When an animatronic dinosaur nods, its hide must close the gap between neck and skull. This part is the upper half of that hide. Sizes are from the nod axis, which lies across the neck.

- Behind, it is glued on a foam collar. The collar starts at a round seam, 260 mm in radius about an upright axis 360 mm behind the nod axis, and ends 15 mm ahead of the nod axis. At the nod axis the neck is 286 mm wide and its crown is 205 mm up.
- In front, it is glued inside the skull. Its upper edge there follows a line that leans back 35 degrees, through a point 70 mm ahead and 140 mm up.
- It meets the lower half along the neck's widest line, which passes 82 mm below the nod axis.
- The head nods 12 degrees each way, and the hide may resist with 15 N m at most.
- It must match a scaly neck and shed rain. Forty a year.

At the crown, 12 degrees of nod over 205 mm means 43 mm of movement. Foam thick enough to hold its own shape would resist that, so this is a thin moulded rubber skin: 2 mm, plus scales up to about 1.5 mm high. The creases between the scales stay at 2 mm and stretch first. I estimate 10 N m of drag at full nod, still to be measured.

On the middle line the skin lies on the collar for 115 mm, from the round seam to the collar's end. Only the rear 25 mm of that is glued, and the rest lies loose. The crown is cut 25 mm ahead of the nod axis, so glue over the whole 115 mm would leave 10 mm of free skin to give 43 mm. With a lap of 25 mm under the skull too, about 95 mm of the 145 mm along the sloping crown stays free, and stretches by a little under half. The rear edge follows that seam exactly.

In front the crown is cut along the leaning line, so the skin ends under the skull. Lower down, the sides run on to 130 mm ahead of the axis, and their edge is turned inward as a 2 mm lip.

Splitting the hide at its widest line lets each half leave its mould, and lets it be glued on after the mechanism is in place.

The part in CadQuery (millimetres):

```python
"""Nod skin upper. It is glued over a lap at each end: on the collar, and inside the skull, whose rim slides over it. Its front edge is turned in at the sides.

X runs forward and Z up, from the floor under the figure's hips; the nod axis lies at x = 1450, z = 1490.
"""

import math
import cadquery as cq

SWING_X = 1090  # neck swing, upright
TORSO = [  # x, half width, height of the widest line, crown, fullness
    (1120, 198, 1176, 1530, 2.2), (1200, 180, 1224, 1549, 2.15),
    (1290, 163, 1296, 1587, 2.15), (1370, 149, 1362, 1648, 2.15), (1450, 143, 1408, 1695, 2.3),
    (1500, 139, 1424, 1690, 2.35), (1540, 130, 1432, 1676, 2.4), (1580, 113, 1440, 1651, 2.4),
]
NECK_END = TORSO[-1][0]
TORSO_SWELLS = [  # at, reach, height
    ((1005, 1315), (122, 126), 82),  # shoulder blade
    ((1260, 1465), (100, 55), 9),  # neck muscle
]
SWELL_FADE = 40  # they run out toward the middle line over this width
FOLD_PITCH = 30
SCALE_WIDTH, SCALE_PITCH, SCALE_HEIGHT, SCALE_BOND = 28, 24, 1.5, 1 / 6
SCALE_TOP, LEAST_SCALES = 0.5, 6  # a scale's top, as a share of its foot; a thin part has so many scales over half its girth
LEAST_SCALE = 0.45  # where the rows crowd to less than this share of their pitch, the skin is smooth
THIN_WALL = 20
SKIN_WALL = 2
WALLS = [(1060, THIN_WALL), (1450, THIN_WALL), (NECK_END, 14)]  # x, wall
NECK_SEAM = 260  # radius of the seam about the neck swing
COLLAR_REAR = 1250
NAPE_CUT = (1520, 0, 1630, -35)  # a point and the lean of the plane at which the neck's skin ends under the skull


def pairwise(items):
    return list(zip(items, items[1:]))


def between(rows, x):
    """The row at x, on curves that pass through the given rows and never overshoot them."""
    k = min(max(sum(r[0] <= x for r in rows) - 1, 0), len(rows) - 2)

    def rate(i):
        i = min(max(i, 0), len(rows) - 2)
        return [(v - u) / (rows[i + 1][0] - rows[i][0]) for u, v in zip(rows[i], rows[i + 1])]

    def slope(i):
        return [2 * p * q / (p + q) if p * q > 0 else 0 for p, q in zip(rate(i - 1), rate(i))]

    h = rows[k + 1][0] - rows[k][0]
    t = (x - rows[k][0]) / h
    return [(1 + 2 * t) * (1 - t) ** 2 * a + t * (1 - t) ** 2 * h * p + t * t * (3 - 2 * t) * b + t * t * (t - 1) * h * q
            for a, b, p, q in zip(rows[k], rows[k + 1], slope(k), slope(k + 1))]


def arch(x, half, foot, crown, n):
    """One half of a section: from y = half at the height foot, over the crown, to y = -half. Gives its point at a share of its length."""
    def at(a):
        c, s = math.cos(a), math.sin(a)
        r = (abs(c) ** n + abs(s) ** n) ** (-1 / n)
        return half * c * r, foot + (crown - foot) * s * r

    run = [0]
    for p, q in pairwise([at(k * math.pi / 120) for k in range(121)]):
        run.append(run[-1] + math.dist(p, q))

    def point(t):
        i = min(sum(d <= run[-1] * t for d in run) - 1, 119)
        y, z = at((i + (run[-1] * t - run[i]) / (run[i + 1] - run[i])) * math.pi / 120)
        return cq.Vector(x, swollen(x, y, z), z)
    return point


def spaced(outline, count):
    return [outline(k / count) for k in range(count + 1)]


def swollen(x, y, z):
    """Where the swells push a point of a side."""
    out = sum(height * math.exp(-((x - cx) / along) ** 2 - ((z - cz) / across) ** 2)
              for (cx, cz), (along, across), height in TORSO_SWELLS)
    return y + out * math.tanh(y / SWELL_FADE)


def uneven(k):
    """No fold or scale is as large as the next."""
    return 0.75 + 0.25 * math.sin(2.4 * k)


def mean(points):
    return sum(points, cq.Vector()) * (1 / len(points))


def solid_of(facets):
    faces = [cq.Face.makeFromWires(cq.Wire.makePolygon(points, close=True)) for points in facets]
    return cq.Solid.makeSolid(cq.Shell.makeShell(faces))


def floor(lines):
    return [[a[0], a[-1], b[-1], b[0]] for a, b in pairwise(lines)]


def shut_half(facets, lines):
    """The body under facets that lie between lines, with a floor between the lines' ends."""
    return solid_of([*facets, *floor(lines), lines[0], lines[-1]])


def strips(lines):
    return [facet for a, b in pairwise(lines) for k in range(len(a) - 1) for facet in ([a[k], a[k + 1], b[k + 1]], [a[k], b[k + 1], b[k]])]


def stitch(a, b):
    """Triangles between two lines that run side by side."""
    facets, i, k = [], 0, 0
    while i + k < len(a) + len(b) - 2:
        on_a = k + 1 == len(b) or (i + 1 < len(a) and (a[i + 1] - b[k]).Length < (a[i] - b[k + 1]).Length)
        facets.append([a[i], a[i + 1] if on_a else b[k + 1], b[k]])
        i, k = i + on_a, k + (not on_a)
    return facets


def carved_half(arches):
    """A body through arches, cut in flat strokes as a knife leaves them."""
    return shut_half(strips(arches), arches)


def one_scale(foot, middle, height):
    """A flat top, so high over the skin, and a bevel down to each side of its foot."""
    up = sum(((a - middle).cross(b - middle) for a, b in pairwise([*foot, foot[0]])), cq.Vector()).normalized()
    levels = [(p - middle).dot(up) for p in foot]
    base = sum(levels) / len(levels)
    top = max(base + height, max(levels) + height / 3, height / 2)
    peak = base + (top - base) / (1 - SCALE_TOP)
    crest = [p + (middle + up * peak - p) * ((top - level) / (peak - level)) for p, level in zip(foot, levels)]
    return [crest, *([foot[k - 1], foot[k], crest[k], crest[k - 1]] for k in range(len(foot)))]


def scale_net(section, creases):
    """The grooves of each row of scales, as shares of its girth, and along each crease the place u of the corner at each share."""
    rows, steps, corners = [], [], []
    for k, (a, b) in enumerate(pairwise(creases)):
        girth = sum((p - q).Length for p, q in pairwise(spaced(section((a + b) / 2), 16)))
        step = min(SCALE_WIDTH / girth, 1 / LEAST_SCALES)
        offsets = [(j + k % 2 / 2 + 0.5 * (uneven(j * j + 7 * k) - 0.75) * bool(j)) * step for j in range(round(1 / step))]
        grooves = [0.5 + s * d for d in offsets if d < 0.5 - step / 2 for s in (1, -1)]
        met = [[t for t in (rows[-1] if rows else ()) if abs(t - groove) < step / 6] for groove in grooves]  # grooves that nearly meet do meet
        rows.append(sorted({0, 1, *(near[0] if near else groove for groove, near in zip(grooves, met))}))
        steps.append(step)
    for k, u in enumerate(creases):
        before, after, line = rows[max(k - 1, 0)], rows[min(k, len(rows) - 1)], {}
        for t in sorted({*before, *after}):
            own, other = (k - 1, after) if t in before else (k + 1, before)
            gap = min(abs(t - s) for s in other)
            line[t] = u + (creases[own] - u) * SCALE_BOND * min(round(2 * gap / steps[k - 1], 1), 1) if gap else u
        corners.append(line)
    return rows, corners


def scale_feet(section, net):
    """That net, laid on a skin: each scale's row, its middle share, and its rear and front line; and the line along each crease."""
    rows, corners = net
    lines = [{t: section(u)(t) for t, u in line.items()} for line in corners]
    feet = [(k, (a + b) / 2, *([p for t, p in line.items() if a <= t <= b] for line in lines[k:k + 2]))
            for k, row in enumerate(rows) for a, b in pairwise(row)]
    return feet, [list(line.values()) for line in lines]


def pebbled(section, creases):
    """Rows of scales between creases, on the skin that section(u) gives.
    Gives their facets, and the line along each crease."""
    facets = []
    feet, lines = scale_feet(section, scale_net(section, creases))
    for k, t, rear, front in feet:
        middle = section((creases[k] + creases[k + 1]) / 2)(t)
        small = min(min((rear[0] - rear[-1]).Length / SCALE_WIDTH, (mean(rear) - mean(front)).Length / SCALE_PITCH) * 1.2, 1)
        facets += one_scale(rear + front[::-1], middle, SCALE_HEIGHT * small) if small > LEAST_SCALE else stitch(rear, front)
    return facets, lines


def torso_sizes(x, wall=0):
    """Half width, widest line, crown and fullness of the torso's upper half at x, a wall's thickness under the surface."""
    row, a, b = (between(TORSO, x + d) for d in (0, -10, 10))
    half, crown = (wall * math.hypot(1, (b[i] - a[i]) / (b[0] - a[0])) for i in (1, 3))
    return row[1] - half, row[2], row[3] - crown, row[4]


def torso_arch(x, wall=0, past=0):
    half, mid, crown, full = torso_sizes(x, wall)
    return arch(x, half, mid - past, crown, full)


def torso_rows(first, last, pitch=FOLD_PITCH):
    """The creases from first to last."""
    return [first, *(k * pitch for k in range(math.ceil(first / pitch + 0.5), math.floor(last / pitch + 0.5))), last]


def hide(first, last):
    """The upper half of the torso from first to last, solid, with its scales."""
    facets, lines = pebbled(torso_arch, torso_rows(first, last, SCALE_PITCH))
    return shut_half(facets, lines)


def under_hide(first, last, wall=SKIN_WALL):
    """What a skin from first to last wraps; it reaches past both ends, and past the widest line."""
    first, last = first - 3, min(last + 3, NECK_END)
    return carved_half([spaced(torso_arch(x, wall, SKIN_WALL), 20) for x in torso_rows(first, last)])


def room_arch(x, past=4):
    """The hollow at x. It is an ellipse, and reaches past the widest line."""
    half, mid, crown, _ = torso_sizes(x, between(WALLS, x)[1])
    return spaced(arch(x, half, mid - past, crown, 2), 16)


def room(first, last):
    return carved_half([room_arch(x) for x in torso_rows(first - 10, last + 10)])


# a cylinder about the upright swing axis, through the whole body; its seam looks sideways
within_seam = (
    cq.Workplane(cq.Plane(origin=(SWING_X, 0, 500), xDir=(0, 1, 0), normal=(0, 0, 1)))
    .circle(NECK_SEAM)
    .extrude(1400)
)
nape = (
    cq.Workplane("XY")
    .box(200, 400, 600, centered=(False, True, True))
    .rotate((0, 0, 0), (0, 1, 0), NAPE_CUT[3])
    .translate(NAPE_CUT[:3])
)

skin = hide(COLLAR_REAR, NECK_END).cut(
    under_hide(COLLAR_REAR, NECK_END - SKIN_WALL - 3),
    within_seam.val(),
    room(NECK_END, NECK_END),
    nape.val(),
)

# the piece, without the crumbs that a cut leaves
result = cq.Workplane(obj=max(skin.Solids(), key=lambda s: len(s.Faces())))
```
